A patrol robot's side skirt leaves an opening underneath, between the front and rear wheel wells. This part closes it against stones and spray.

- Datum: the outer face of a welded aluminium frame rail, at the robot's midpoint. The rail is 30 mm high. It ends 125 mm ahead of the datum and 125 mm behind it, welded to cross tubes whose ends lie flush with its outer face.
- The skirt's inner face lies 80 mm outboard of the rail. Its lower edge is 5 mm below the rail's top.
- The wells bound the opening at its ends. At the rail they lie 113 mm ahead of the datum and 131 mm behind it; at the skirt, 93 mm ahead and 111 mm behind. These are sizes to sharp corners; at the rail each well's corner has an 11 mm radius, which widens the opening there.
- Water that gets in must drain, and the plastic skirt must be free to move with temperature.
- It carries only its own weight and thrown stones, from -20 to +55 °C.
- The left and right openings are mirror images.
- 300 a year.

The opening is a flat trapezium, so a flat plate fills it. I cut it by laser from 4 mm 5052-H32 sheet, which welds to the aluminium rail and is then coated with the frame. No separate bracket or screw is needed. The plate's top lies flush with the rail's top, so its underside is 1 mm above the skirt's lower edge. Its rear 3 mm crosses the weld between rail and cross tube, which is first dressed flush there.

The plate is 238 mm long at the rail, 200 mm at its outer edge and 78 mm deep. That leaves 2 mm to the skirt and 2 to 3 mm to the wells, opening to about 5 mm at the rail, where the wells' corners are rounded. The gap drains water, lets the skirt move and still stops stones of any size that matters.

The outer corners have an 8 mm radius, which keeps the gap from narrowing at the skirt's rounded inside corners. There are no holes or bends, so the same plate turned over fits the other side.

The model, in CadQuery:

```python
"""Sill, drawn for the right side: x = 0 is the robot's midpoint, with the front toward -x, and y runs outboard from the rail's outer face.

z = 0 is the middle of the plate's thickness, 2 mm below the rail's top.
"""

import cadquery as cq

BAY_WALL_T = 4
SILL = ((-110, 0), (-91, 78), (109, 78), (128, 0))  # closes the skirt between the wells, but for a draining gap
CORNER_R = 8

result = (
    cq.Workplane("XY")
    .polyline(SILL)
    .close()
    .extrude(BAY_WALL_T / 2, both=True)
    .edges("|Z and >Y")
    .fillet(CORNER_R)
)
```
